Please design the support that holds a plain bush round a small crank, so that the link's side pull does not bend the gear motor's shaft.

The datum is the underside of the motor's bracket, on the crank's axis. The bush is 20 × 23 × 10, pressed in, and must stand from 8 to 18 below the datum. Two M5 screws come down through 5.5 clearance holes in the bracket, 43 apart and symmetrical about the axis; they end 16 below the datum. Plain spacers, 10 long, stand round them under the bracket. The link moves from 19 below the datum downward. A rocking lever comes within 37.7 of the axis, in line with the screws.

With its arm blocked in mid stroke, the link pulls with 476 N at 22 below the datum, in alternating directions. Dry, under a cover. 240 a year, two per machine.

The pull alternates, so the bush needs a stiff ring of steel tied to both screws. I cut it from 8 mm S235 by laser: a round middle of 36 tapering to an end of radius 6 at each screw, 55 long in all. That leaves 10.2 to the rocking lever and 1 mm above the link.

The bush's hole is reamed to 23, with 6.5 of metal round it and 7.5 between it and each thread. The bush stands 2 proud on top, where there is room. The plate itself is tapped M5, so no nuts hang down into the link's path; the screws engage 6 mm.

There are no dowels. The bracket's clearance holes let the plate float until the crank has centred it, and then the screws are tightened. That avoids a tight tolerance between bush and motor shaft. Zinc plating is enough in the dry.

CAD program (build123d, mm):

```python
"""Crank plate. z = 0 is its underside, 18 below the brief's datum; z points up, to the bracket."""

import math
from build123d import *

CRANK_BUSH = (20, 23, 10)
CRANK_PLATE_R = 18
CRANK_PLATE_END_R = 6
CRANK_PLATE_SCREWS = (0, 43, 1, 2)
ROCKER_T = 8
CUT = Mode.SUBTRACT


def lozenge(r0, r1, length, turn=0):
    """Two round ends, the first at the origin, joined by their tangents."""
    s = (r0 - r1) / length
    c = math.sqrt(1 - s * s)
    with BuildSketch() as outline:
        with BuildLine():
            ThreePointArc((r0 * s, r0 * c), (-r0, 0), (r0 * s, -r0 * c))
            Line((r0 * s, -r0 * c), (length + r1 * s, -r1 * c))
            ThreePointArc((length + r1 * s, -r1 * c), (length + r1, 0), (length + r1 * s, r1 * c))
            Line((length + r1 * s, r1 * c), (r0 * s, r0 * c))
        make_face()
    return outline.sketch.rotate(Axis.Z, turn)


with BuildPart() as plate:
    with BuildSketch():
        for turn in (90, -90):
            add(lozenge(CRANK_PLATE_R, CRANK_PLATE_END_R, CRANK_PLATE_SCREWS[1] / 2, turn))
        Circle(CRANK_BUSH[1] / 2, mode=CUT)
        with GridLocations(*CRANK_PLATE_SCREWS):  # tapped M5
            Circle(5 / 2, mode=CUT)
    extrude(amount=ROCKER_T)

result = plate.part
```
